- Closes a strap that is wound tight round a robot arm's hub and holds its knitted cover.
- The strap is 25 mm wide. Its outer face lies 34.2 mm from the hub's axis, and its surface takes hooks.
- The strap's two ends butt together at the back, with a gap of about 0.3 mm.
- The tab must hold that joint shut while the arm moves, and open by hand for service, many times over.
- Camera markers on 11 mm feet stand on the strap, the nearest 40° from the joint on one side and 45° on the other. The tab has to fit between them.
- Six a year.

Opening by hand rules out glue, and a buckle would be a hard lump on a soft arm. A piece of hook tape across the joint does the job. It is sewn to one end of the strap and hooks onto the other.

It is 25 mm wide, like the strap, so no edge sticks out to catch. It spans 44° of the circumference, which is 26 mm along its inner face. Centred on the joint, that gives 13 mm on each end, or about 330 mm² of hooks in shear, and stops about 5 mm short of the nearest marker foot.

The tape is 1.5 mm thick and bends to the strap's 34.2 mm radius by itself. Six a year are cut with a knife, with square corners.

CAD program (build123d, mm):

```python
"""Band tab."""

from build123d import *

HUB_D = 64
CLOTH, CLOTH_SQUEEZE = 1, 0.3
BAND_W = 25
STRAP_T = 1.5
TAB_ARC = 44  # hook tape across a band's ends, at the back
BAND_R = HUB_D / 2 + CLOTH - CLOTH_SQUEEZE
r = BAND_R + STRAP_T
arc = TAB_ARC
corner = 0

with BuildPart() as strap:
    with BuildSketch(Plane.XZ):
        with Locations((r + STRAP_T / 2, 0)):
            Rectangle(STRAP_T, BAND_W)
    revolve(axis=Axis.Z, revolution_arc=arc)
    if corner:
        fillet(strap.edges().group_by(SortBy.LENGTH)[0], corner)

result = strap.part
```
